Inside a hollow robot joint, a tube has to carry the output's position back to an encoder and lead the wires through the spinning motor shaft. From the outer face of the output flange, it is held in a Ø30 bore from 0 to 16, passes a wave generator with a Ø33 bore and then a shaft with a Ø34 bore turning at up to 2,420 rpm, runs in a bearing of 30 mm bore at 168 to 172, and ends at 181 in an encoder ring with an M30 × 0.75 thread over the last 5 mm. A plug of 16 × 8 mm must pass through it, followed by two 4 mm wires and a 3 mm cable, which twist as the joint turns; it carries no joint torque, and 400 are needed a year.

The wires want a wide bore and the shaft leaves little room outside, so the wall is what remains. I start from drawn 6061-T6 tube, which leaves only the ends to turn.

The bore is 25 mm. The plug's diagonal is 18 mm, so it passes easily, and the wires have room to twist. Between its seats the tube is Ø32, a 3.5 mm wall, with 0.5 mm of air all round in the wave generator and 1 mm in the shaft.

Both ends are turned to Ø29.98. At the front that leaves a thin glue line which still centres, and the step to Ø32 stops the tube in the flange. At the rear the same diameter slides in the bearing, so the tube can find its own length there, and then takes the fine thread. The encoder ring unscrews, so the joint can be opened again. The bore's ends are chamfered 0.5 mm for the wires.

The part in FreeCAD (millimetres):

```python
"""Shoulder output tube. The output flange's outer face, from which the brief measures, is at z = -17."""

import FreeCAD as App
import Part
from FreeCAD import Vector

CLOSE_BOND = 0.02  # glue line on a diameter, where the seat must also centre
LEAD = 0.5  # lead-in chamfer

SPIGOT = 15  # length of every spigot, and width of the band seat

tube_d = 32
tube_seat = 30
cable_bore = 25

GAP = 2  # between a housing and the next neck
TAIL_BEARING_WIDTH = 4
PLATE_THICK = 11
RELIEF = 1  # of the output flange, in front of flexspline and wave generator
RING_HUB = 5  # length of the motor encoder ring's seat, and height of both rings over the shaft's end

gear_length = 51
flange = 10  # thickness of the motor casing's flange
stack = 36
winding = 7
post = 40

ledge = gear_length + flange
stack_z = ledge + winding + 2
plate_z = stack_z + stack + winding + 3
plate_back = plate_z + PLATE_THICK
reader_z = plate_back + post
tail = reader_z - 2 - RING_HUB  # rear end of the rotor shaft
tail_bearing_z = tail - RING_HUB - TAIL_BEARING_WIDTH  # clear of the encoder ring's set screws


def half_section(points):
    """The section of a round piece, from corners (diameter, z) or (diameter, z, chamfer)."""
    corners = [Vector(p[0] / 2, 0, p[1]) for p in points]
    outline = []
    for k, (d, z, *edge) in enumerate(points):
        corner = corners[k]
        if edge:
            for neighbour in (corners[k - 1], corners[(k + 1) % len(corners)]):
                outline.append(corner + (neighbour - corner).normalize() * edge[0])
        else:
            outline.append(corner)
    return Part.Face(Part.makePolygon(outline + outline[:1]))


def output_tube_section():
    """Bonded into the output flange; its other end slides in the tail bearing, and has a fine thread for the encoder ring."""
    back, end, shoulder = -GAP - SPIGOT, tail + RING_HUB - 1, tail_bearing_z - 1
    seat = tube_seat - CLOSE_BOND
    return [(cable_bore, back, LEAD), (seat, back, 0.4), (seat, -RELIEF), (tube_d, -RELIEF),
            (tube_d, shoulder), (seat, shoulder), (seat, end, 0.4), (cable_bore, end, LEAD)]


def make_output_tube():
    return half_section(output_tube_section()).revolve(Vector(0, 0, 0), Vector(0, 0, 1), 360)


result = make_output_tube()
Part.show(result)
```
